Under the mains half of a power supply's circuit board we need insulation from the earthed steel tray, and on the left a separate way for six thin low-voltage wires past the mains parts. Take x from the tray's left outer face, y from its front, z from its underside: the inside faces are x 1, x 85.4 and z 1, the lid's underside is at z 37.5, and the mains parts lie between y 30 and 143. The lid's left flange hangs inside the wall, from x 1 to 2 and down to z 29.5, and its screws at z 33.2 reach in to x 4. The board is 1.6 mm thick, its underside at z 8 and its edges at x 1.95 and 84.45 (the right one cut back to x 81 up to y 76), with solder tips 1.2 mm below it, on 4.2 mm posts at x/y 8.5/47, 73.5/66 and 52.5/101.5; a card stands on it from x 5.6. A moving spring needs the space right of x 81 up to y 76. The air reaches 65 °C, and 200,000 sets are built a year.

The solder tips are only 5.8 mm above bare steel, and the board's edges less than 1 mm from the walls, so the insulation has to be thin and turn up at both sides. I use one sheet of 0.43 mm flame-retardant polycarbonate, cut on a steel-rule die and folded warm. It runs from y = 30 to 150, past the end of the mains parts.

On the right it climbs to z = 28, except beside the spring, where it is cut away to x = 81. On the left it climbs the wall to z = 20, steps inward to x = 4.7 and rises again to z = 36. That leaves a channel about 3.5 mm wide between film and wall for the wires, and still clears the card by 0.7 mm. Above z 29.5 the lid's flange narrows the channel to 2.5 mm, and its screws to 0.5 mm, so the wires must lie below the flange. One piece does both jobs, with no seam between the wires and the mains side. The second job sets the thickness: a single layer between mains and low-voltage wires must be at least 0.4 mm thick (IEC 62368-1), and a 0.25 mm film would be 0.15 mm short. At 0.43 mm the sheet still clears the board's edges by 0.5 mm.

The holes for the posts are 5 mm, 0.4 mm clear all round.

CAD program (OpenSCAD, mm):

```openscad
// Base liner. Film under the mains side and up both walls. Its duct keeps the low-voltage wires out of the mains side.

$fn = 96;

W = 86.4;
H = 38.5;
T = 1.0;  // sheet; clinched standoffs need 1 mm, not 0.8
BOARD_NOTCH = [81, 76];
BOARD_SCREWS = [[8.5, 47], [73.5, 66], [52.5, 101.5], [8, 179], [73.5, 179]];
STANDOFF_D = 4.2;
FILM = 0.43;  // a single layer between mains and low-voltage wires needs 0.4 mm
LINER_R = 0.8;
LINER_Y = [30, 150];
LINER_H = 28;
DUCT_X = 4.7;  // the liner stands off the left wall as a duct for the fan's and the lamp's wires
DUCT_Z = 20;
DUCT_TOP = 36;

eps = 0.01;
m = FILM / 2;
r = LINER_R;  // inside of a bend
ro = LINER_R + FILM;  // outside of a bend

// centres of the bends
duct_bend = [DUCT_X - m - r, DUCT_Z + m + r];
ledge_bend = [T + ro, DUCT_Z - m - r];
left_bend = [T + ro, T + ro];
right_bend = [W - T - ro, T + ro];

function arc(centre, radius, from, to, steps = $fn / 4) =
    [for (i = [0:steps])
        let (a = from + (to - from) * i / steps)
        centre + radius * [cos(a), sin(a)]];

module liner_profile() {
    polygon(concat(
        // outer side, from the top of the duct to the top of the right wall
        [[DUCT_X - m, DUCT_TOP]],
        arc(duct_bend, r, 0, -90),
        arc(ledge_bend, ro, 90, 180),
        arc(left_bend, ro, 180, 270),
        arc(right_bend, ro, 270, 360),
        [[W - T, LINER_H]],
        // inner side, back to the duct
        [[W - T - FILM, LINER_H]],
        arc(right_bend, r, 0, -90),
        arc(left_bend, r, 270, 180),
        arc(ledge_bend, r, 180, 90),
        arc(duct_bend, ro, -90, 0),
        [[DUCT_X + m, DUCT_TOP]]
    ));
}

module liner() {
    translate([0, LINER_Y[1], 0])
        rotate([90, 0, 0])
            linear_extrude(LINER_Y[1] - LINER_Y[0])
                liner_profile();
}

module notch() {
    translate([BOARD_NOTCH[0], 0, 0])
        cube([W - BOARD_NOTCH[0], BOARD_NOTCH[1], H]);
}

module standoff_holes() {
    for (p = BOARD_SCREWS)
        translate([p[0], p[1], T - eps])
            cylinder(h = FILM + 2 * eps, r = STANDOFF_D / 2 + 0.4);
}

difference() {
    liner();
    notch();
    standoff_holes();
}
```
